A 28 kg gear motor hangs under a frame and turns a 45 mm upright shaft with up to 1,000 N m, reversing, and brakes it with up to 1,220 N m if the mains fail; this piece, of which 20 are needed a year, carries it and its reaction torque. Above lies an 8 mm plate with the shaft's bearing housing on top, reached from below by four M10 cap screws on a 110 mm circle at 45° and located by two 10 mm dowels on the same circle at 0° and 180°, which pass through the plate in 11 mm holes. Below comes the gearbox, with a 130 mm pilot 3.5 mm high and four M10 x 140 screws that pass up through 122 mm of case and washer on a 175 mm circle at 45°; it takes its centre from the shaft. The space under the frame leaves this piece at most 40 mm of height.

The two screw circles don't coincide, so a plain disc joins them: 6061, 200 mm across and 20 mm thick, milled and anodised with its threads and fits masked. It uses half the height allowed.

The gearbox screws have 18 mm left above the case, and the through threads take all of it. The inner screws must vanish before the gearbox goes on, so their heads sit in 15 mm deep counterbores, 1 mm above the floor of the pilot's recess.

That recess is 4 mm deep and 130.3 mm wide. The 0.3 mm is deliberate: a close pilot would compete with the shaft for the gearbox's centre and load the bearings.

The dowels are a press fit here. If friction held nothing, each would carry 1,220 / (2 × 0.055) = 11.1 kN, or 141 MPa in shear. It would also bend across the 8 mm plate, whose holes don't support it: 11,100 N × 4 mm / 98 mm³ is about 450 MPa, too much for a soft pin. So the inner screws must be tightened to 50 N m. At about 25 kN each and a friction of 0.15 they hold 4 × 25,000 × 0.15 × 0.055 = 825 N m; the other 395 N m put 3.6 kN on each dowel, or 46 MPa in shear and 146 MPa in bending. The gearbox has no dowels and a loose pilot, so its four screws need 50 N m too: they then hold 4 × 25,000 × 0.15 × 0.0875 = 1,313 N m, just over the 1,220. A 50 mm bore clears the shaft.

The model, in CadQuery:

```python
"""Gearbox mount."""

import cadquery as cq

DOWEL_D = 10
PRESS_IN_ALU = 0.02
DOWEL_HOLE = DOWEL_D - PRESS_IN_ALU
HOUSING_BOLT_R = 55
BRACE_BORE = 50
MOUNT_D = 200
GEAR_PILOT = 130
GEAR_BOLT_R = 87.5
MOUNT_T = 20
MOUNT_SINK = 15
MOUNT_RECESS = 4
MOUNT_PILOT = GEAR_PILOT + 0.3  # wide, so that the gearbox centres on the shaft
CLEAR = {3: 3.4, 4: 4.5, 5: 5.5, 6: 6.6, 8: 9, 10: 11}
SINK = {5: 9.5, 8: 14, 10: 18}
LEAD = 0.5  # lead-in chamfers
EDGE_BREAK = 0.3  # on cut edges that a hand meets


def break_outline(plate):
    """The outer edges of its top and its underside."""
    return plate.faces("<Z or >Z").edges().chamfer(EDGE_BREAK)


mount = break_outline(cq.Workplane("XY").circle(MOUNT_D / 2).extrude(-MOUNT_T))
mount = (
    mount.faces("<Z")
    .workplane()
    .cboreHole(BRACE_BORE, MOUNT_PILOT, MOUNT_RECESS)
    .faces("<Z")
    .edges(cq.selectors.RadiusNthSelector(0))
    .chamfer(LEAD)
)

result = (
    mount.faces("<Z")
    .workplane(origin=(0, 0, -MOUNT_T))
    .polarArray(HOUSING_BOLT_R, 45, 360, 4)
    .cboreHole(CLEAR[10], SINK[10], MOUNT_SINK)
    .polarArray(HOUSING_BOLT_R, 0, 360, 2)
    .hole(DOWEL_HOLE)
    .polarArray(GEAR_BOLT_R, 45, 360, 4)
    .hole(10)
)
```
